The elbow of a collaborative arm has an opening for its drive boards; close it so that the housing's outer shape carries on. The shape is a quadratic B-spline loft steered by these sections, each standing on the chord a-b (ax,ay,bx,by,half-height,ridge,fullness-a,fullness-b):
158,-43,158,43,43,.5,2,2
129,-43,148,43,43,.5,2,2
100,-43,139,43,43,.5,2,2
77,-43,129,43,43,.5,2.2,2
70,-19,105,57,45,.38,2.2,2.1
63,4,79,70,49,.5,2.2,2.6
56,4,53,70,49,.56,2.4,2.8
49,4,22,70,49,.57,2.7,2.8
49,-1,-16,70,49,.6,2.9,2.8
49,-5,-49,70,49,.52,2.4,2.6
49,-10,-49,35,49,.5,2,2
49,-15,-49,1,49,.5,2,2
49,-20,-49,-20,49,.5,2,2

The housing is cut flat at y = 51. It has M2.5 threads, 6 deep, at x,z = -42,0 and 48,±41. Wires behind the cover reach y = 65. People may bump it; nothing sharp or proud. It comes off for service. 100 a year.

A doubly curved shell at 100 a year, with no mould to pay back, suits nylon powder printing. PA12 takes knocks, and the shell is smoothed and painted to match the housing.

I take the given outer shape beyond y = 51 and hollow it to a 2.4 mm wall. The top is at about y = 70, so its inside is at 67.6 and clears the wires by over 2 mm. The edge is flat and rests directly on the housing's cut face.

At each of the three threads a solid lug, 9 mm wide, runs out into the nearest wall, so the screw's pull goes into the shell's edge and doesn't dent its top. A 3.1 mm hole leads through 3 mm of material under the head; an M2.5 × 8 then has 5 mm of thread. The heads lie at the bottom of 5.4 mm wells, where no hand meets them.

The model, in CadQuery:

```python
"""Elbow cover."""

import math
import cadquery as cq

SEAM_GAP = 0.6
ELBOW_ROWS = (
    (158, -43, 158, 43, 43, .5, 2, 2), (129, -43, 148, 43, 43, .5, 2, 2), (100, -43, 139, 43, 43, .5, 2, 2),
    (77, -43, 129, 43, 43, .5, 2.2, 2), (70, -19, 105, 57, 45, .38, 2.2, 2.1), (63, 4, 79, 70, 49, .5, 2.2, 2.6),
    (56, 4, 53, 70, 49, .56, 2.4, 2.8), (49, 4, 22, 70, 49, .57, 2.7, 2.8), (49, -1, -16, 70, 49, .6, 2.9, 2.8),
    (49, -5, -49, 70, 49, .52, 2.4, 2.6), (49, -10, -49, 35, 49, .5, 2, 2), (49, -15, -49, 1, 49, .5, 2, 2),
    (49, -20, -49, -20, 49, .5, 2, 2))
COVER_WALL = 2.4
LUG_R = 4.5
COVER_GRIP = 3
FAR = 200                                                  # reaches past any link
ELBOW_LID = (51, -65, 135, ((-42, 0), (48, 41), (48, -41)))  # y, x0, x1, screws


def blended(rows, per_span=6):
    """Close rows on the quadratic B-spline that the given rows steer."""
    mix = lambda a, b, t: [u + (v - u) * t for u, v in zip(a, b)]
    knots = [rows[0], *(mix(a, b, 0.5) for a, b in zip(rows[1:-2], rows[2:-1])), rows[-1]]
    return [mix(mix(a, c, k / per_span), mix(c, b, k / per_span), k / per_span)
            for a, c, b in zip(knots, rows[1:-1], knots[1:]) for k in range(per_span)] + [rows[-1]]


def section_points(row, count=40):
    ax, ay, bx, by, high, ridge, full_a, full_b = row
    points = []
    for k in range(count):
        angle = math.radians(360 * (k + 0.5) / count)
        c, s = math.cos(angle), math.sin(angle)
        n, share = (full_a, ridge) if c < 0 else (full_b, 1 - ridge)
        swell = (abs(c) ** n + abs(s) ** n) ** (-1 / n)
        u = ridge + share * swell * c
        points.append(cq.Vector(ax + u * (bx - ax), ay + u * (by - ay), high * swell * s))
    return points


def skin_net(rows):
    """The points of a skin, section by section, and the way inward at each, eased so that a wall doesn't fold at tight corners."""
    net = [section_points(row) for row in blended(rows)]
    count, last = len(net[0]), len(net) - 1
    inward = []
    for i, points in enumerate(net):
        if i in (0, last):
            centre = sum(points, cq.Vector()) * (1 / count)
            inward.append([(centre - p).normalized() for p in points])
        else:
            inward.append([(points[(k + 1) % count] - points[k - 1]).cross(net[i + 1][k] - net[i - 1][k]).normalized()
                           for k in range(count)])
    hand = math.copysign(1, inward[0][0].dot(inward[1][0]))
    inward[1:last] = [[n * hand for n in normals] for normals in inward[1:last]]
    for _ in range(8):
        inward[1:last] = [[(inward[i - 1][k] + inward[i + 1][k]
                            + (inward[i][k - 1] + inward[i][(k + 1) % count]) * 0.5).normalized()
                           for k in range(count)] for i in range(1, last)]
    return net, inward


def skin(rows, wall=0.0):
    """A link's outer body, lofted from one round seam to the other; with wall, the room inside it."""
    sections = [[p + n * wall for p, n in zip(points, normals)] for points, normals in zip(*skin_net(rows))]
    side = cq.Face.makeSplineApprox([points + points[:1] for points in sections], tol=0.03, minDeg=3, maxDeg=3)
    ends = [cq.Face.makeFromWires(cq.Wire.assembleEdges([edge]))
            for edge in side.Edges() if (edge.startPoint() - edge.endPoint()).Length < 1e-5]
    return cq.Workplane(obj=cq.Solid.makeSolid(cq.Shell.makeShell([side, *ends])))


lid_y, lid_x0, lid_x1, screws = ELBOW_LID

# The room inside the wall, less a lug at each screw, run out into the nearest wall
room = skin(ELBOW_ROWS, COVER_WALL)
for x, z in screws:
    out = cq.Vector(min(x, 0), 0, z).normalized()
    lug = (
        cq.Workplane(cq.Plane(cq.Vector(x, lid_y - 2, z) + out * 6, out, (0, 1, 0)))
        .slot2D(12 + 2 * LUG_R, 2 * LUG_R)
        .extrude(40)
    )
    room = room.cut(lug)

# The room that a cover takes
beyond = (
    cq.Workplane("XY")
    .box(lid_x1 - lid_x0 - SEAM_GAP, FAR, FAR, centered=(False, False, True))
    .translate((lid_x0, lid_y, 0))
)

screw_holes = cq.Workplane("XZ", origin=(0, lid_y - 1, 0)).pushPoints(screws).circle(3.1 / 2).extrude(-(COVER_GRIP + 2))
head_holes = cq.Workplane("XZ", origin=(0, lid_y + COVER_GRIP, 0)).pushPoints(screws).circle(5.4 / 2).extrude(-40)

result = skin(ELBOW_ROWS).intersect(beyond).cut(room).cut(screw_holes).cut(head_holes)
```
